One half of a micro servo's housing in a toy robot's shoulder; it also plugs onto the link below. 120,000 a year.

Datum: u along the servo's output, v toward its tail, z toward the lid, in mm.
- Servo: u −13.9 to 8.8, v −5.9 to 16.6, 11.8 thick. Ears: u 2 to 4.5, v −10.7 to 21.5. Its gear cover, 11.6 round on the output with a 5.5 dome beside it at v = 6, reaches u = 12.8. Its lead leaves toward −v near u = −15, or toward −u near v = 5, as the housing's place in the shoulder asks.
- Acetal horn on the output: 12.6 skirt from u = 13.1. The next link's face is at u = 14.8.
- Link below: a 14 square peg on the z axis, ending at z = −12.9, with a screw of up to 2.2 mm on its centre. Its face is at z = −16.4 or up to 0.3 lower.
- Lid: meets at z = 0. Three 2.58 pegs at (−21, −4.5), (−21, 14.5), (9, −12.6); a 0.55 barb at each end, top at z = 2.3.
- Load: 0.18 N·m, twist or bending.

The arm's load should pass round the servo, not through its small output. So the cradle carries half of a bore for the horn's skirt, 0.125 mm clear a side, and half of a flange of 14.3 mm radius. A tilted link bears on the flange after 0.3 mm.

It is an ABS moulding, parted at the servo's middle. The box has 1.5 mm side walls and a 1.8 mm floor. Ribs lie 0.15 mm below the servo's side, and windows in the end walls locate the ears along u.

Under the box a foot of 22 × 16.8 mm reaches down to z = −16.4. Its socket, 14.1 mm square and 3.5 mm deep, takes the peg, and the screw clamps a 1.5 mm floor.

The lid's pegs press into 2.5 mm holes with 0.08 mm interference. At each end a loop stands over the seam, and its crossbar holds the barb. The loop's window is open down to the floor, so the mould forms it without a slide.

CAD program (FreeCAD, mm):

```python
"""Servo cradle A."""

import math
import FreeCAD as App
import Part
from FreeCAD import Vector

WALL = 1.5
DRAFT = 1.5
RIB = 1.0
RIB_DRAFT = 0.6
SHUT = 4  # lean of the faces along which the halves of a mould shut on each other
FIT = 0.1  # play a side where mouldings nest
CLEAR_D = 2.5
LEAD_IN = 0.5  # chamfer on pegs and sockets
GATE_ROOM = 0.5  # depth of the flat or notch that leaves room for a gate's vestige in a fit
SERVO_HALF = 5.9
SERVO_V = (-5.9, 16.6)
SERVO_EAR_U = (2, 4.5)
SERVO_TOP = 12.8
GEAR_DOME = (6, 5.5)
CASE_U, CASE_V, CASE_Z, CASE_WALL = (-18.3, 13), (-10.9, 21.4), (-8.3, 8.8), 1.5
FLANGE_U, FLANGE_R, BRACKET_U, BRACKET_HALF, BRACKET_Z = (12, 14.5), 14.3, (-11, 11), 8.4, -16.4
CASE_LUGS, LEAD_U = [(-21, -4.5, 6.4, 6), (-21, 14.5, 6.4, 6), (9, -12.6, 5, 3.8)], -15.4  # u, v, diameter, depth
LID_PEG = 2.5
LATCH_U = (-10.3, 0.7)
LATCH_WINDOW = (-8.3, -1.3)
LATCH_T = 1.3
LATCH_Z = (2.4, 4.2)
HORN_HALF, HORN_TOP, HORN_SKIRT_D, SOCKET_DEPTH = 7, 18.3, 12.6, 3.5


def flat(points):
    """A flat face through these points."""
    return Part.Face(Part.makePolygon([*points, points[0]]))


def frame(u0, u1, v0, v1, z, radius=0.0):
    """A rectangular wire at height z, with rounded corners if a radius is given."""
    if not radius:
        corners = [Vector(u0, v0, z), Vector(u1, v0, z), Vector(u1, v1, z), Vector(u0, v1, z)]
        return Part.makePolygon([*corners, corners[0]])
    centres = [(u0 + radius, v0 + radius, 180), (u1 - radius, v0 + radius, 270),
               (u1 - radius, v1 - radius, 0), (u0 + radius, v1 - radius, 90)]
    arcs = [Part.makeCircle(radius, Vector(u, v, z), Vector(0, 0, 1), a, a + 90) for u, v, a in centres]
    edges = []
    for arc, following in zip(arcs, arcs[1:] + arcs[:1]):
        edges += [arc, Part.makeLine(arc.Vertexes[-1].Point, following.Vertexes[0].Point)]
    return Part.Wire(edges)


def turned(profile, at=(0, 0, 0)):
    """A solid of revolution from (radius, height) corners."""
    at = Vector(*at)
    return flat([at + Vector(r, 0, h) for r, h in profile]).revolve(at, Vector(0, 0, 1), 360)


def pin(at, d, z0, z1, draft=0.0):
    """Round, d across at z0; a positive draft narrows it toward z1."""
    return turned([(0, z0), (d / 2, z0), (d / 2 - math.tan(math.radians(draft)) * abs(z1 - z0), z1), (0, z1)], (*at, 0))


def slab(u0, u1, v0, v1, z0, z1, draft=0.0, radius=0.0):
    """A block with these sides at z0; a positive draft narrows it toward z1."""
    (u0, u1), (v0, v1) = sorted((u0, u1)), sorted((v0, v1))
    if not draft:
        return Part.makeBox(u1 - u0, v1 - v0, abs(z1 - z0), Vector(u0, v0, min(z0, z1)))
    by = math.tan(math.radians(draft)) * abs(z1 - z0)
    return Part.makeLoft([frame(u0, u1, v0, v1, z0, radius), frame(u0 + by, u1 - by, v0 + by, v1 - by, z1, radius)], True, True)


def across(profile, at=(0, 0, 0)):
    """A solid of revolution about an axis along u."""
    at = Vector(*at)
    return flat([at + Vector(h, r, 0) for r, h in profile]).revolve(at, Vector(1, 0, 0), 360)


def rib(u0, u1, v0, v1, tip, way):
    """Drawn at its tip; it thickens toward the wall that it stands on."""
    return slab(u0, u1, v0, v1, tip, tip + way * 45, -RIB_DRAFT)


def case_box(way, wall=0.0):
    depth = CASE_Z[way > 0] - way * wall * 1.2
    return slab(CASE_U[0] + wall, CASE_U[1] - wall, CASE_V[0] + wall, CASE_V[1] - wall, -way * 0.5 * (wall > 0), depth, 1, 0.4 if wall else 1.2)


def horn_bore():
    """With room beside it for the small dome of the servo's gear cover."""
    (v, d), top = GEAR_DOME, SERVO_TOP + 0.2
    u = CASE_U[1] - 3
    dome = across([(0, u), (d / 2 + 0.3, u), (d / 2 + 0.3, top), (0, top + 0.05)], (0, v, 0))
    bore = Part.makeCylinder((HORN_SKIRT_D + 0.25) / 2, FLANGE_U[1] + 2 - u, Vector(u, 0, 0), Vector(1, 0, 0))
    return bore.fuse(dome)


def latch_windows():
    return [slab(*LATCH_WINDOW, v + s * 0.02, v + s * 3, LATCH_Z[0], CASE_Z[0] - 1, -1) for v, s in zip(CASE_V, (-1, 1))]


def ear_windows(way):
    return [slab(SERVO_EAR_U[0] - FIT, SERVO_EAR_U[1] + 2 * FIT, v - 2.3, v + 2.3, way * (SERVO_HALF + FIT), -way, -SHUT) for v in CASE_V]


def lead_ways():
    return [slab(LEAD_U - 0.8, LEAD_U + 0.8, CASE_V[0] - 1, CASE_V[0] + 2, -2.4, 2.4), slab(CASE_U[0] - 4, CASE_U[0] + 2, 2, 7.6, -2.2, 2.2)]


def case_flange(way):
    """The thrust face on which a tilted link bears."""
    disc = across([(0, FLANGE_U[0] - 0.4), (FLANGE_R, FLANGE_U[0]), (FLANGE_R, HORN_TOP), (0, HORN_TOP)])
    return disc.common(slab(0, FLANGE_U[1], -20, 20, 0, way * 20, RIB_DRAFT))


def case_half(way):
    """What the two halves of a servo housing share."""
    ribs = [rib(-11.6, -10.4, v, v + s * 6, way * 1.5, way) for v, s in ((SERVO_V[0] - 0.2, -1), (SERVO_V[1] + 0.2, 1))]
    ribs += [rib(u - RIB / 2, u + RIB / 2, *CASE_V, way * (SERVO_HALF + 0.15), way) for u in (-11, 0.3)]
    room = case_box(way, CASE_WALL)
    for body in ribs:
        room = room.cut(body)

    half = case_box(way).fuse(case_flange(way))
    half = half.fuse([pin((u, v), d - 0.8 * (way > 0), 0, 3 if way > 0 else -depth, 2) for u, v, d, depth in CASE_LUGS])
    half = half.fuse(slab(CASE_U[0] - 2.6, CASE_U[0] + 0.5, CASE_LUGS[0][1], CASE_LUGS[1][1], 0, way * 1.6)).removeSplitter()
    half = half.cut(room).cut(horn_bore())
    return half.cut([*ear_windows(way), *lead_ways()]).removeSplitter()


def square_socket(face):
    """Takes a horn or a shoulder mount. Its mouth is chamfered, and notched in each side to clear a horn's gate."""
    half = HORN_HALF + FIT / 2

    def square(grow, z):
        side = half + grow
        return frame(-side, side, -side, side, z, 0.8 + grow)

    notch = slab(-half - GATE_ROOM, half + GATE_ROOM, -1.4, 1.4, face + 1.2, face - 0.2, -DRAFT)
    socket = Part.makeLoft([square(0, face + SOCKET_DEPTH), square(0.04, face + LEAD_IN), square(LEAD_IN, face - 0.2)], True, True)
    return socket.fuse(notch).fuse(notch.rotated(Vector(0, 0, 0), Vector(0, 0, 1), 90))


SOCKET_SEAT = BRACKET_Z + SOCKET_DEPTH + WALL


def bracket_room(wall=CASE_WALL):
    return slab(BRACKET_U[0] + wall, BRACKET_U[1] - wall, wall - BRACKET_HALF, BRACKET_HALF - wall, -5, SOCKET_SEAT - CASE_WALL + wall, 1)


def make_servo_cradle_a():
    cradle = case_half(-1)
    cradle = cradle.fuse(slab(*BRACKET_U, -BRACKET_HALF, BRACKET_HALF, CASE_Z[0] + 1, BRACKET_Z, 1))
    cradle = cradle.fuse([slab(u, u + 1.7, CASE_V[0] + 0.3, -CASE_V[0], CASE_Z[0] + 1, BRACKET_Z, 1) for u in (BRACKET_U[0] - 0.3, BRACKET_U[1] - 3.5)])
    below, above = [slab(*LATCH_U, -30, 30, 0, z, 1) for z in (-10, 10)]
    latch_sides = below.fuse(above)
    for v, s in zip(CASE_V, (-1, 1)):
        profile = [(v - s * 0.5, CASE_Z[0] + 1), (v - s * 0.5, 0), (v + s * 0.1, 0), (v + s * 0.15, LATCH_Z[1]),
                   (v + s * LATCH_T, LATCH_Z[1]), (v + s * (LATCH_T + 0.15), 0), (v + s * LATCH_T, CASE_Z[0] + 1)]
        latch = flat([Vector(-20, y, z) for y, z in profile]).extrude(Vector(40, 0, 0))
        cradle = cradle.fuse(latch.common(latch_sides))
    cradle = cradle.removeSplitter()
    for tool in (*latch_windows(), bracket_room(), square_socket(BRACKET_Z), pin((0, 0), CLEAR_D - 0.1, -20, -8)):
        cradle = cradle.cut(tool)
    r = LID_PEG / 2
    cradle = cradle.cut([turned([(0, 0.1), (r + 0.3, 0.1), (r, -0.3), (r, -3), (r + 0.2, -7), (0, -7)], (u, v, 0)) for u, v, *_ in CASE_LUGS])
    return cradle.removeSplitter()


result = make_servo_cradle_a()
Part.show(result)
```
